A head lamp has to sit sunk behind a vehicle's front panel, safe from knocks. This part holds it there and keeps dirt out of the body. Each vehicle has a left and a right one, 120 a year in all, and one part number for both would help.

The panel is 2 mm steel sheet with an opening of 340 x 130 mm; take its centre as datum. The lamp is 280 mm wide, 118 mm high and 36 mm deep, centred 27 mm outboard. It has two M5 threads in its back, 250 mm apart, and a lead in the middle. It goes in from the front, and the screws are reached from behind; 130 mm is free behind the panel. The lens must stay behind the panel's face. The lamp weighs 0.7 kg. Rain, dust and vibration.

A shallow tray does this: a floor for the lamp and four walls that meet the panel. I fold it from one laser-cut blank of 2 mm DC01 and weld the corners, filling the gap of about 5 mm that the bends leave at each corner of the floor. The tray's edge is then welded all round to the back of the panel. That is tight enough against dust and needs no tool.

Inside it measures 346 x 136 mm, 3 mm more than the opening all round, so its edge is hidden from the front. The depth is 40 mm. With the 36 mm lamp on the floor, the lens ends about 4 mm behind the panel's inner face.

The floor has two 5.5 mm holes 250 mm apart and a 12 mm hole for the lead, all shifted 27 mm to one end. They lie on the long centre line, so the same tray, given half a turn, serves the other side. The lamp then has 6 mm to the outer wall, and 3 mm to the edge of the opening as it goes in.

The tray's lower wall lies 3 mm below the edge of the opening, so behind a plain edge rain would stand 3 mm deep. I therefore ask the panel's designer for two notches in the lower edge of each opening, 20 mm wide and 3 mm deep, centred 150 mm to either side of the datum. They end level with the wall's inner face, so the tray's edge stays hidden and its weld whole. The water then runs out at the front, and the tray stays the same for both sides.

The part in CadQuery (millimetres):

```python
"""Lamp pocket.

The origin is the middle of the floor's inner face, 40 mm behind the centre of the panel's opening; x points outboard and z forward, to the panel.
"""

import cadquery as cq

SIDES = (1, -1)
CLEAR = {3: 3.4, 4: 4.5, 5: 5.5, 6: 6.6, 8: 9, 10: 11, 12: 13.5, 16: 17.5, 20: 22, 24: 26}
SKIN, SKIN_BEND = 2, 3
POCKET, POCKET_AT, POCKET_DEPTH = (350, 140), (328, 818), 40  # in the nose, for the head lamps
HEAD_LAMP = (280, 118, 36)
HEAD_LAMP_X = 355


def channel(plane, span, width, top):
    """A strip of sheet metal with both ends bent up, centred on the plane."""
    outer = SKIN_BEND + SKIN
    x = span / 2
    return (
        cq.Workplane(plane)
        .moveTo(-x, top)
        .lineTo(-x, SKIN_BEND)
        .tangentArcPoint((outer, -outer))
        .lineTo(x - outer, -SKIN)
        .tangentArcPoint((outer, outer))
        .lineTo(x, top)
        .lineTo(x - SKIN, top)
        .lineTo(x - SKIN, SKIN_BEND)
        .tangentArcPoint((-SKIN_BEND, -SKIN_BEND))
        .lineTo(outer - x, 0)
        .tangentArcPoint((-SKIN_BEND, SKIN_BEND))
        .lineTo(SKIN - x, top)
        .close()
        .extrude(width / 2, both=True)
    )


def fixings(size):
    """Two tapped holes in the back of a lamp or unit of that size."""
    return [(s * (size[0] / 2 - 15), 0) for s in SIDES]


def pan(length, width, depth, gap=0.1):
    """A folded box, open at the top, of that outside length and width.

    The free edges of its walls stand back by gap for a weld.
    """
    top = depth - gap
    bend = SKIN + SKIN_BEND
    flat = (length - 2 * bend, width - 2 * bend)

    # floor, with the bends cut short at the corners
    body = (
        cq.Workplane("XY")
        .rect(*flat)
        .extrude(-SKIN)
        .union(channel("XZ", length, flat[1] - 2 * SKIN, top))
        .union(channel("YZ", width, flat[0] - 2 * SKIN, top))
    )

    # walls, out to the corners
    walls = cq.Workplane("XY", origin=(0, 0, SKIN_BEND))
    ends = (
        walls.pushPoints([(s * (length - SKIN) / 2, 0) for s in SIDES])
        .rect(SKIN, width - 2 * SKIN - 2 * gap)
        .extrude(top - SKIN_BEND)
    )
    flanks = (
        walls.pushPoints([(0, s * (width - SKIN) / 2) for s in SIDES])
        .rect(length - 2 * SKIN - 2 * gap, SKIN)
        .extrude(top - SKIN_BEND)
    )
    return body.union(ends).union(flanks)


def mounting(x, size, screw, lead=12):
    """Holes in the floor for a unit's two screws and its lead."""
    return (
        cq.Workplane("XY", origin=(x, 0, 0))
        .pushPoints(fixings(size))
        .circle(CLEAR[screw] / 2)
        .moveTo(0, 0)
        .circle(lead / 2)
        .extrude(-SKIN)
    )


pocket = pan(*POCKET, POCKET_DEPTH).cut(mounting(HEAD_LAMP_X - POCKET_AT[0], HEAD_LAMP, 5))

result = pocket
```
